- Job: holds the plastic cover of a rolling stand's base at one of five points.
- Below: a welded steel leg, round bar 28.6 mm across, lying level. The post stands on its crown, which is the datum.
- Above: the cover, 3 mm thick, with its underside 15.7 mm over the datum and a 6.6 mm hole. An M5 × 12 button-head screw comes down through it.
- The five places lie on a 107 mm radius and must match the cover after the frame has been welded.
- Loads: the cover's weight and knocks from feet.
- Indoors, wiped daily.
- 1,000 a year.

The height is settled by leg and cover: 15.7 mm. What remains is to join a small post to a round bar and get a thread in the right place. Mild steel welds to the leg. I turn it to 11.1 mm and part it off, which leaves 3 mm of metal round an M5 thread. On the crown of a 28.6 mm bar, the foot's edge stands open by 1.1 mm, which the weld fills, so the foot stays flat and needs no coping.

The screw reaches 9 mm below the cover, so the thread is 11 mm deep. Its pilot goes to 13.4 mm and leaves 2.3 mm closed above the leg. Welding pulls the legs about, so the holes are drilled and tapped in a jig afterwards. A 0.5 mm chamfer breaks the top edge.

CAD program (build123d, mm):

```python
"""Shell post."""

from build123d import *

PITCH = {2: 0.4, 3: 0.5, 4: 0.7, 5: 0.8, 6: 1.0, 8: 1.25, 10: 1.5, 12: 1.75}
TAP_DRILL = {2: 1.6, 3: 2.5, 4: 3.3, 5: 4.2, 6: 5.0, 8: 6.8, 10: 8.5, 12: 10.2}
PILOT_PITCHES = 3  # a blind hole is drilled so many pitches deeper than its thread
LEAD_IN = 0.5  # the chamfer on what is put together
LEG_D = 28.575
LEG_Z = 288
SHELL_POST_D = 11.112
SHELL_POST_THREAD = 11
SHELL_WALL = 3
RIDGE_Z = 321
SHELL_POST_H = RIDGE_Z - SHELL_WALL - LEG_Z - LEG_D / 2


def profile(*corners):
    """A turned piece's half section from corners (diameter, z) or (diameter, z, chamfer), as points (radius, z)."""
    plain, points = [Vector(c[0] / 2, c[1]) for c in corners], []
    for k, corner in enumerate(corners):
        beside = (plain[k - 1], plain[(k + 1) % len(plain)])
        points += [plain[k] + (p - plain[k]).normalized() * corner[2] for p in beside] if len(corner) > 2 else [plain[k]]
    return [(p.X, p.Y) for p in points]


def turned(points):
    with BuildSketch(Plane.XZ) as half:
        Polygon(*points, align=None)
    revolve(half.sketch, Axis.Z)


def rod(d, z0, z1, mode=Mode.ADD):
    with Locations((0, 0, (z0 + z1) / 2)):
        Cylinder(d / 2, abs(z1 - z0), mode=mode)


def bored(d, z0, z1):
    rod(d, z0, z1, Mode.SUBTRACT)


def tapped(size, depth):
    """A blind thread that goes down from the present locations, with its deeper pilot hole."""
    bored(size, 0, -depth)
    bored(TAP_DRILL[size], 0, -depth - PILOT_PITCHES * PITCH[size])


SHELL_POST_PROFILE = profile((0, 0), (SHELL_POST_D, 0), (SHELL_POST_D, SHELL_POST_H, LEAD_IN), (0, SHELL_POST_H))

with BuildPart() as post:
    turned(SHELL_POST_PROFILE)
    with Locations((0, 0, SHELL_POST_H)):
        tapped(5, SHELL_POST_THREAD)

result = post.part
```
